A bevel gear in a robot's wrist runs in a 6209 ball bearing (85 mm outside, 45 bore, 19 wide). The bearing sits against a shoulder deep in a hollow casting, and something has to keep it there.
- Datum: the end face of a reducer, flat from Ø56 to Ø110, which closes the casting.
- The back of the bearing lies 188 mm from that face. Only its outer ring may be touched.
- The casting's raw bore is Ø88; over the last 5 mm before the bearing it is machined to Ø85.
- Shafts and a gear hub up to Ø45 turn in the middle.
- Thrust from the gear: about 650 N at peak.
- Oil bath; 1,000 pieces a year.

A plain tube does this job: it stands on the reducer's face and stops the bearing's outer ring. The outside is Ø84, which enters the Ø85 bore with 0.5 mm a side and clears the raw casting by 2 mm. A 3 mm wall puts the inside at Ø78, so the tube meets the outer ring near its rim and stays far from the turning hub.

Strength hardly matters. The ring section is π × 81 × 3 = 763 mm², so 650 N makes less than 1 MPa. Structural steel is enough, turned with square ends and left over length for grinding.

The length is what counts. It is 187.95 mm, 0.05 mm short of the gap, so that the reducer seats on the casting and not on the bearing. That is the finished length at nominal sizes. As castings vary, and a bearing may be 0.12 mm narrow, the tube is turned to 188.5 mm, and one end is ground to the measured gap less 0.05 mm.

The model, in build123d:

```python
"""Neck spacer."""

import math
from dataclasses import dataclass, field
from functools import cache
from build123d import *

ARM_LENGTH = 1200
STOCK = 3  # machining stock on castings
LEAD_IN = 0.8
BEARINGS = {"608": (8, 22, 7), "6001": (12, 28, 8), "6004": (20, 42, 12), "6805": (25, 37, 7), "6806": (30, 42, 7), "6205": (25, 52, 15), "6010": (50, 80, 16), "6209": (45, 85, 19), "22210": (50, 90, 23)}
WAYS = {"+X": (1, 0, 0), "-X": (-1, 0, 0), "+Y": (0, 1, 0), "-Y": (0, -1, 0), "+Z": (0, 0, 1), "-Z": (0, 0, -1)}
CUT = Mode.SUBTRACT


def spot(axis, u, v, h):
    """The point at h along an axis; (u, v) are the other two coordinates, in the order x, y, z."""
    return Vector({"X": (h, u, v), "Y": (u, h, v), "Z": (u, v, h)}[axis[-1]])


def polar(radius, angle, centre=(0, 0)):
    return centre[0] + radius * math.cos(math.radians(angle)), centre[1] + radius * math.sin(math.radians(angle))


def contour(points):
    """A closed outline as (start, middle of an arc or None, end). A third number rounds that corner; a negative one chamfers it."""
    ends = []
    for before, here, after in zip([points[-1], *points], points, [*points[1:], points[0]]):
        p, size = Vector(here[:2]), here[2] if len(here) > 2 else 0
        a, b = (Vector(before[:2]) - p).normalized(), (Vector(after[:2]) - p).normalized()
        half = math.radians(a.get_angle(b)) / 2
        run = size / math.tan(half) if size > 0 else -size
        ends.append((p + a * run, p + (a + b).normalized() * (size / math.sin(half) - size) if size > 0 else None, p + b * run))
    parts = [part for here, after in zip(ends, [*ends[1:], ends[0]]) for part in (here, (here[2], None, after[0]))]
    return [part for part in parts if (part[0] - part[2]).length > 1e-6]


def sketch(points, place):
    """The face inside an outline; place(u, v) says where its points lie."""
    edges = [Edge.make_line(place(a.X, a.Y), place(b.X, b.Y)) if m is None else Edge.make_three_point_arc(*(place(p.X, p.Y) for p in (a, m, b))) for a, m, b in contour(points)]
    return Face(Wire(edges))


def spun(profile, axis="Z", centre=(0, 0), first=0, angle=360):
    """A profile of (radius, height) revolved about an axis."""
    face = sketch(profile, lambda r, h: spot(axis, *polar(r, first, centre), h))
    return Solid.revolve(face, angle, Axis(spot(axis, *centre, 0), WAYS["-Y" if axis == "Y" else "+" + axis]))


@dataclass
class Seat:
    """A machined round floor at `level` that looks toward `way`. With `deep` it is a bore with a lead-in; inside `free` there is no metal to cut."""
    way: str
    level: float
    d: float
    deep: float = 0
    free: float = 0
    centre: tuple = (0, 0)
    name: str = "face"
    lead: float = LEAD_IN

    def solid(self, stock=0):
        r, up = self.d / 2, 1 if self.way[0] == "+" else -1
        if stock and self.deep:
            shape = [(0, stock), (r - stock, stock), (r - stock, self.deep + 2 * stock), (0, self.deep + 2 * stock)]
        elif self.deep:
            shape = list(dict.fromkeys([(0, 0), (r, 0), (r, self.deep - self.lead), (r + self.lead, self.deep), (0, self.deep)]))
        else:
            shape = [(0, 0), (r, 0), (r, STOCK + 1), (0, STOCK + 1)]
        return spun([(x, self.level + up * h) for x, h in shape], self.way[1], self.centre)


def housed(d):
    """The diameter of a bearing's bore, N7."""
    return d - 0.015


def machine(seats=(), holes=()):
    for seat in seats:
        add(seat.solid(), mode=CUT)
    for group in holes:
        add(group.solids(), mode=CUT)


A4_OUTPUT = 936
NECK_REAR, NECK_SIDE, A5_FACE = A4_OUTPUT - ARM_LENGTH, -63, 58
BEVEL_SEAT = 41
BEVEL_WAY = 47
NECK_SEATS = [
    Seat("-X", NECK_REAR, 210, free=84, name="seat on the A4 reducer"),
    Seat("-X", NECK_REAR + 6, 110, 6, free=84, name="pilot of the A4 reducer"),
    Seat("-X", -52, housed(85), 24, free=76, name="seat of the A5 shaft's bearing"),
    Seat("+Y", A5_FACE, 204, free=76, name="seat of the A5 reducer"),
    Seat("+Y", A5_FACE - 6, 100, 6, free=76, name="pilot of the A5 reducer"),
    Seat("-Y", NECK_SIDE, 90, free=40, name="side of the hub"),
    Seat("-Y", -BEVEL_SEAT, housed(52), -NECK_SIDE - BEVEL_SEAT, free=40, name="seat of the A6 bevel's bearing"),
    Seat("-Y", -32, BEVEL_WAY, BEVEL_SEAT - 32, free=40, name="way of the A6 bevel", lead=0),
    Seat("-X", -43, 79, 14, name="way of the A5 bevel", lead=0),
]


@dataclass
class Turned:
    """A round piece along Z. outside runs upward and bore downward, as (radius, z); a third number below zero chamfers that corner."""
    outside: list
    bore: list = field(default_factory=list)

    def solid(self):
        return spun(self.outside + (self.bore or [(0, self.outside[-1][1]), (0, self.outside[0][1])]))


def turned(blank, holes=(), seats=()):
    with BuildPart() as piece:
        add(blank.solid())
        machine(seats, holes)
    return piece.part


SPACER_D, SPACER_WALL, SPACER_START = 84, 3, NECK_REAR + 5
SPACER_LENGTH = NECK_SEATS[2].level - BEARINGS["6209"][2] - SPACER_START - 0.05


@cache
def make_neck_spacer():
    """Holds the A5 bevel gear's bearing in its seat, from the A4 reducer; its length is ground to suit."""
    return turned(Turned([(SPACER_D / 2, 0), (SPACER_D / 2, SPACER_LENGTH)], [(SPACER_D / 2 - SPACER_WALL, SPACER_LENGTH), (SPACER_D / 2 - SPACER_WALL, 0)]))


result = make_neck_spacer()
```
